- Top of the round head of a hand-held pipette filler. It covers the air connection and latches the battery cover behind it.
- Datum: centre of the 44 mm head ball; z up the nose axis, x rearward.
- It stands on a rim that is an arc of 393 mm radius, centred at z = -390.
- Two 2.2 mm tapping screws come up through a deck pad at z = -2.2, at x = 0, y = ±10.5, and end at z = 6. They carry the nose; allow 20 N of pull.
- For location the deck has slots 2.2 mm wide at x = 29.6, y = ±10.
- The battery cover's front edge is a 24 mm radius, foremost at about x = 43. It slides off rearward, 7.8° downward.
- Its sprung tongue has an upward ridge with its crest at x = 33.9, z = 6.9 and a 55° rear flank. Catch it by 0.7 mm. Opening may take 21 N.
- Wiped with 70% ethanol. Yearly need: 30,000.

The cap is a visible dome, a clamp for the nose and half of a latch. ABS, injection-moulded with a 2 mm wall, gives all three in one piece.

- **Screws:** two bosses, 4.8 mm across at the foot, stand on the deck pad. The screws reach 8.2 mm into them, from z = -2.2 to 6, and each takes 10 N of the pull.
- **Pins:** both screws sit at x = 0, so any play in their holes would let the long rear end shift sideways. Two 2 mm pins at x = 29.6 hold it in line with the battery cover.
- **Latch:** a ridge 5 mm wide hangs from the roof, with the same 55° flank as the tongue's. It is 1.9 mm long at the top of the 0.7 mm catch, so 21 N gives 21 / (5 x 1.9) = 2.2 MPa in shear. The side that meets the tongue on closing slopes at only 35°, so shutting is easier than opening.
- **Rear edge:** it follows the cover's curve with a 0.2 mm gap.

CAD program (CadQuery, mm):

```python
"""Head cap."""

import math
import cadquery as cq

DRAFT = 0.6
BALL_R = 22
ARC_R, RIM_TOP, RIM_BOTTOM, DECK_TOP = 390, 3, -4.5, -2.3
PLAN = (-5, 136.5, 20.2, 0.26, 2.45)  # from s, to s, half width, skew, fullness
CROWN = (-5, 137.5, 20.8, 12.6, 0.1, 2.45)  # from s, to s, half width, height, its skew, its fullness
TOP_WALL = 2


def on_rim(s, h=0):
    turn = cq.Location((0, 0, 0), (0, 1, 0), math.degrees(s / ARC_R))
    return cq.Location((0, 0, -ARC_R)) * turn * cq.Location((0, 0, ARC_R + h))


def position(place):
    return cq.Vector(*place.toTuple()[0])


BOSS_D = 4.8
PILOT_D = 1.75
CAP_PINS, CAP_PIN_D = [on_rim(30, RIM_BOTTOM) * cq.Location((0, y, 0)) for y in (10, -10)], 2  # locate the head cap in the deck
COVER = on_rim(53)
SEAM_X = -10
SEAM_R = 24
SEAM_GAP = 0.2
TONGUE_THICK = 1.1
TONGUE_TOP = 6.9
DETENT_X, DETENT_HIGH, DETENT_CATCH, HOLD_ANGLE, LEAD_ANGLE = -20, 0.9, 0.7, 55, 35
HEAD_SCREW_Y = 10.5


def egg(turn, skew, fullness):
    """A point (along, across) of a unit egg-shaped outline."""
    c, s = math.cos(turn), math.sin(turn)
    r = (abs(c) ** fullness + abs(s) ** fullness) ** (-1 / fullness)
    return c * r, s * r * (1 + skew * c * r)


def crown_point(back, around):
    """The skin of neck and battery cover: half ellipses that stand on the rim's arc."""
    start, end, half, high, skew, fullness = CROWN
    turn = math.radians(140 - 132 * back)
    along, across = egg(turn, PLAN[3], fullness)
    lift = egg(turn, skew, fullness)[1] * math.sin(math.pi * around)
    foot = on_rim(start + (end - start) * (along + 1) / 2, high * lift)
    return position(foot * cq.Location((0, half * across * math.cos(math.pi * around), 0)))


def inside_skin(stock, point, depth, seed):
    """What lies on the seed's side of a skin, `depth` under it."""
    def sunk(a, b):
        p = point(a, b)
        return p + (point(a + 1e-4, b) - p).cross(point(a, b + 1e-4) - p).normalized() * depth

    skin = cq.Face.makeSplineApprox([[sunk(i / 48, j / 36) for j in range(37)] for i in range(49)], tol=0.02)
    return cq.Workplane(obj=next(s for s in stock.val().split(skin).Solids() if s.isInside(seed)))


def under(h):
    """All that lies under the rim's arc at height h."""
    return cq.Workplane(cq.Plane((0, -80, -ARC_R), (0, 0, -1), (0, 1, 0))).circle(ARC_R + h).extrude(160)


def ball(depth):
    return cq.Workplane().sphere(BALL_R - depth).rotate((0, 0, 0), (0, 0, 1), 170)


def top_body(depth):
    """Dome, neck and battery cover as one, `depth` under the skin."""
    stock = (
        cq.Workplane(origin=(-30, 0, -40))
        .box(180, 60, 70, centered=(False, True, False))
        .cut(under(RIM_TOP - (0.3 if depth else 0)))
    )
    front = cq.Workplane(origin=(-40, 0, -50)).box(52, 80, 90, centered=(False, True, False))
    body = inside_skin(stock.cut(front), crown_point, depth, position(on_rim(70, 5)))
    body = body.union(ball(depth).intersect(stock))
    if depth:
        return body
    crease = cq.Vertex.makeVertex(*position(on_rim(20, 9.5)).toTuple())
    return body.edges().filter(lambda e: e.distance(crease) < 1.5).fillet(4)


def cover_zone(gap):
    """All behind the curved seam between head cap and battery cover."""
    plane = cq.Plane(COVER * cq.Location((SEAM_X + SEAM_R, 0, 0)))
    return (
        cq.Workplane(plane)
        .circle(SEAM_R + gap)
        .extrude(50, both=True)
        .union(cq.Workplane(plane).box(120, 100, 100, centered=(False, True, True)))
    )


def post(d, high, taper=DRAFT):
    """A drafted pin along z, d across at its foot."""
    return cq.Workplane(obj=cq.Solid.makeCone(d / 2, d / 2 - high * math.tan(math.radians(taper)), high))


def detent(x, z, way):
    """A ridge across the latch, whose holding flank begins at x, z; it points up (1) or down (-1)."""
    deep = DETENT_HIGH + TONGUE_THICK
    hold, lead = deep / math.tan(math.radians(HOLD_ANGLE)), 0.4 + DETENT_HIGH / math.tan(math.radians(LEAD_ANGLE))
    corners = [(-0.4, 0), (0, 0), (hold, -deep), (-lead, -deep), (-lead, -DETENT_HIGH)]
    return (
        cq.Workplane("XZ", origin=(0, 2.5, 0))
        .polyline([(x + way * a, z + way * b) for a, b in corners])
        .close()
        .extrude(5)
    )


cap = top_body(0).cut(top_body(TOP_WALL)).cut(cover_zone(SEAM_GAP))
for y in (HEAD_SCREW_Y, -HEAD_SCREW_Y):
    foot = (0, y, DECK_TOP + 0.1)
    cap = cap.union(post(BOSS_D, 25, -DRAFT).translate(foot).intersect(ball(TOP_WALL / 2)))
    cap = cap.cut(post(PILOT_D + 0.1, 15).translate(foot))

core = top_body(TOP_WALL / 2)
for place in CAP_PINS:
    pin = post(CAP_PIN_D, 14, -DRAFT).translate(position(place))
    cap = cap.union(pin.intersect(core).add(pin.intersect(under(RIM_TOP))))

ridge = detent(DETENT_X + DETENT_CATCH / math.tan(math.radians(HOLD_ANGLE)), TONGUE_TOP + DETENT_HIGH - DETENT_CATCH, -1)
cap = cap.union(cq.Workplane(obj=ridge.val().moved(COVER)))

result = cap
```
